- Job: the base plate of a 42 kg floor-cleaning robot. It ties wheels, castors and brush head together and carries the electronics.
- Datum: floor, midway between the drive wheels; x right, y forward, z up, in mm.
- Wheel arms and brush head turn on a 12 mm cross shaft at y 85, z 80, in bushes of 14 outside diameter. A pedal shaft with like bushes lies at y -150, z 96.
- The 16 mm wheel axles at y 0, z 64 swing about the cross shaft, 6 up and 12 down. This part must end that travel.
- Wheel springs push up with 135 N each at x ±162.5, y 24.
- M8 castor screws: (±91, -182) and (±145, 162), each through a 6 mm pad welded under the floor.
- Right wall: weld nuts for the pedal's M12 ball plunger at y -198, z 86, and for its M6 stop screw at y -178, z 88.
- Floor: M6 bumper guides at (±52, 174) and (0, 71); M4 nuts at (±162.5, 24) for the spring buffers, (±30, -204) for the rear cover and (±57, 112) for the computer; 14 M3 standoffs for the boards; floor sensors at (±120, -170); a 30 mm hole for a cable grommet at (0, 14).
- Upright walls stand on top at x ±160, from y -170 to 10.
- A pin on the brush head passes out to the right near y -95, up to z 98; its belt drive passes out to the left, lower down. A 38 mm hose rises at (113, -93).
- Boards need a flat top at z 112. Wheel brakes begin at x ±179.5.
- Indoor use; 4,000 a year.

The brief wants one flat floor and two side walls with shaft holes in line. A channel in 2 mm DC01 steel gives both with two bends: 356 mm wide, 400 long, flanges down. It stays 1.5 mm clear of each wheel brake.

The flanges are deepest at the wheels, 77 mm, because the axles pass through them. A curved slot there, with 0.4 mm of play round the axle, follows the swing, and its ends stop the wheel. That saves separate stops.

Between y -128 and -34 the flange is cut back to z 99, so that the head's pin and belt drive pass below it. Only 13 mm of depth is left there, but the upright walls stand over that stretch and take the bending.

The hose gets a 45 x 54 mm opening, longer fore and aft because the head swings that way. Laser cutting gives the outline. Holes for bushes and press-in parts are drilled in a jig after bending, so both flanges line up. Powder coat follows welding, with the bush holes, the press-in holes and the nuts' threads plugged: 0.1 mm of coat all round would leave a 14 mm hole 0.2 mm too small.

The model, in CadQuery:

```python
"""Chassis pan."""

import math
import cadquery as cq

SHEET, BEND_R = 2, 2  # sheet metal and its inner bend radius
CLEAR = {3: 3.4, 4: 4.5, 5: 5.5, 6: 6.6, 8: 9}  # clearance holes
CLINCH_HOLE = {3: 4.2, 4: 5.4, 5: 6.4, 6: 8.7}  # shanks of self-clinching nuts
WELD_NUT = {6: (11, 5, 8, 0.75), 12: (19, 10, 14.8, 1.4)}  # DIN 929: across flats, height, hole for the centring collar, collar
STANDOFF_D = 4.2
GROMMET_HOLE = 30
PAN_Z = 112  # top of the chassis pan
PAN_X, PAN_Y = 178, (-212, 188)
PAN_SIDE = [(-212, 96), (-208, 73), (-140, 78), (-128, 99), (-34, 99), (-20, 35), (22, 35), (98, 58), (118, 90), (188, 90)]  # lower edge of its flanges
PAN_CABLE = (0, 14)
PLUG_HOLE = 10
CLIFF_SCREW = 9
REAR_CLIFF = (120, -170)
WHEEL_D = 128
AXLE_Z = WHEEL_D / 2
AXLE_D = 16
SWING_X = 162.5
SWING_Y = 85
SWING_Z = 80
SWING_RANGE = (-4, 8)
SPRING_Y = 24
BUSH_D = 14
CASTORS = [(91, -182), (145, 162)]  # the rear pair swivels clear of the raised head
BRUSH_Y = -93
HOSE_X = 113
HOSE_Y = BRUSH_Y
HOSE_D = 38
PEDAL_PIVOT = (-150, 96)
DETENT_AT = (-198, 86)
PEDAL_STOP = (-178, 88)
GUIDES = [(52, 174), (-52, 174), (0, 71)]
LUG_SCREW = (30, -204)
CONTROL_AT, CONTROL_SIZE, DRIVER_AT, DRIVER_SIZE = (-25, -93), (200, 116), (80, 26), (92, 64)  # middle and size of the control board and of the right wheel's driver board
BOARD_HOLE_IN = 5
COMPUTER_EAR = (57, 112)
SIDES = (1, -1)


def both(points):
    """The points and their mirror images on the left."""
    return [(s * x, y) for s in SIDES for x, y in points]


def swung(y, z, about, degrees):
    """Where a point of the side view comes to lie when it turns about an axis along x."""
    a = math.radians(degrees)
    dy, dz = y - about[0], z - about[1]
    return about[0] + dy * math.cos(a) - dz * math.sin(a), about[1] + dy * math.sin(a) + dz * math.cos(a)


def board_holes(size, x=0, y=0):
    return [(x + a * (size[0] / 2 - BOARD_HOLE_IN), y + b * (size[1] / 2 - BOARD_HOLE_IN)) for a in SIDES for b in SIDES]


CONTROL_HOLES = board_holes(CONTROL_SIZE, *CONTROL_AT) + [(CONTROL_AT[0], CONTROL_AT[1] + s * (CONTROL_SIZE[1] / 2 - BOARD_HOLE_IN)) for s in SIDES]
BOARD_SCREWS = CONTROL_HOLES + both(board_holes(DRIVER_SIZE, *DRIVER_AT))
REAR_CLIFF_SCREWS = both([(REAR_CLIFF[0] + s * CLIFF_SCREW, REAR_CLIFF[1]) for s in SIDES])
PAN_NUTS = [(SWING_X, SPRING_Y), LUG_SCREW]
SHOULDER_HOLE = 6.2  # the shoulder of an M6 shoulder screw seats round it


def axle_slot():
    """Its ends stop the axle."""
    pivot, play = (SWING_Y, SWING_Z), 0.4
    short = math.degrees(play / math.dist(pivot, (0, AXLE_Z)))
    up, down = SWING_RANGE[0] + short, SWING_RANGE[1] - short
    centres = [swung(0, AXLE_Z, pivot, a) for a in (up, (up + down) / 2, down)]
    return cq.Workplane("YZ").polyline(centres).close().offset2D(AXLE_D / 2 + play).extrude(200, both=True)


def block(x, top, r):
    """A block as long as the pan, with its upper long edges rounded."""
    return (
        cq.Workplane("XY", origin=(0, PAN_Y[0], 30))
        .box(2 * x, PAN_Y[1] - PAN_Y[0], top - 30, centered=(True, False, False))
        .edges("|Y and >Z")
        .fillet(r)
    )


# side view of the pan
side = (
    cq.Workplane("YZ")
    .polyline(PAN_SIDE + [(PAN_Y[1], 120), (PAN_Y[0], 120)])
    .close()
    .extrude(200, both=True)
    .edges("|X")
    .edges(cq.selectors.BoxSelector((-300, PAN_Y[0] + 1, 0), (300, PAN_Y[1] - 1, 119)))
    .fillet(6)
)

# bent sheet with its flanges cut to shape
pan = (
    block(PAN_X, PAN_Z, BEND_R + SHEET)
    .cut(block(PAN_X - SHEET, PAN_Z - SHEET, BEND_R))
    .intersect(side)
)

# holes in the flanges
pan = (
    pan.cut(axle_slot())
    .cut(cq.Workplane("YZ").pushPoints([(SWING_Y, SWING_Z), PEDAL_PIVOT]).circle(BUSH_D / 2).extrude(200, both=True))
    .cut(cq.Workplane("YZ").center(*DETENT_AT).circle(WELD_NUT[12][2] / 2).extrude(200))
    .cut(cq.Workplane("YZ").center(*PEDAL_STOP).circle(WELD_NUT[6][2] / 2).extrude(200))
)

# holes in the top
pan = (
    pan.copyWorkplane(cq.Workplane("XY", origin=(0, 0, PAN_Z)))
    .pushPoints(both(CASTORS)).hole(CLEAR[8], SHEET)
    .pushPoints(BOARD_SCREWS).hole(STANDOFF_D, SHEET)
    .pushPoints(both(PAN_NUTS + [COMPUTER_EAR])).hole(CLINCH_HOLE[4], SHEET)
    .pushPoints(GUIDES).hole(SHOULDER_HOLE, SHEET)
    .pushPoints(REAR_CLIFF_SCREWS).hole(CLEAR[3], SHEET)
    .pushPoints(both([REAR_CLIFF])).hole(PLUG_HOLE, SHEET)
    .pushPoints([PAN_CABLE]).hole(GROMMET_HOLE, SHEET)
)
hose = (
    cq.Workplane("XY", origin=(HOSE_X, HOSE_Y, PAN_Z))
    .box(HOSE_D + 7, HOSE_D + 16, 4 * SHEET)
    .edges("|Z")
    .fillet(22)
)

result = pan.cut(hose)
```
